Each caster of a mobile robot swivels in one sealed bearing, 60 × 78 × 14 mm, with a vertical axis. Something must hold the bearing's inner ring down on the swivel pin. Heights are from the bearing's top face.

- The pin's flat Ø60 end lies 0.1 mm below that face and has a central M8 thread.
- The inner ring reaches out to about Ø65.8; everything beyond it stands still.
- The housing leaves a recess of Ø75, 5.5 mm deep, above the bearing. A screw head may stand out of it.
- When a standing load tips the pin, about 1.1 kN pulls on this part.
- Dust falls into the recess from above.
- Forty a year.

This is a clamp and a dust cover in one: a disc turned from a slice of 6061-T6 bar, 3.5 mm thick, with a 9 mm hole for an M8 screw.

Its underside touches only the turning ring, so the contact face is Ø64. Above a 1 mm step the disc widens to Ø70. That covers most of the bearing's seal without touching the fixed outer ring, and leaves 2.5 mm all round in the recess.

The pin ends 0.1 mm low, so the screw clamps the ring first. Tightening can bow the disc by only that 0.1 mm before it rests on the pin. The 1.1 kN pulls pin and screw down together, so there the pin gives no support: the disc bows by about 0.2 mm, with some 200 MPa at the edge of its hole. 6061-T6 bar yields at 240 MPa or more, so 3.5 mm is thick enough, but not by much. An M8 screw holds 1.1 kN with a wide margin. The upper edge has a 1 mm chamfer.

The part in CadQuery (millimetres):

```python
"""Kingpin cap."""

import cadquery as cq

CLEAR = {2.5: 2.9, 3: 3.4, 4: 4.5, 5: 5.5, 6: 6.6, 8: 9.0}
RECESS_D = 75
KINGPIN_SHOULDER = 63

KINGPIN_CAP_T = 3.5

cap = (
    cq.Workplane("XY")
    .circle((KINGPIN_SHOULDER + 1) / 2)
    .extrude(1)
    .faces(">Z")
    .workplane()
    .circle((RECESS_D - 5) / 2)
    .extrude(KINGPIN_CAP_T - 1)
    .faces(">Z")
    .edges()
    .chamfer(1)
    .faces(">Z")
    .workplane()
    .hole(CLEAR[8])
)

result = cap
```
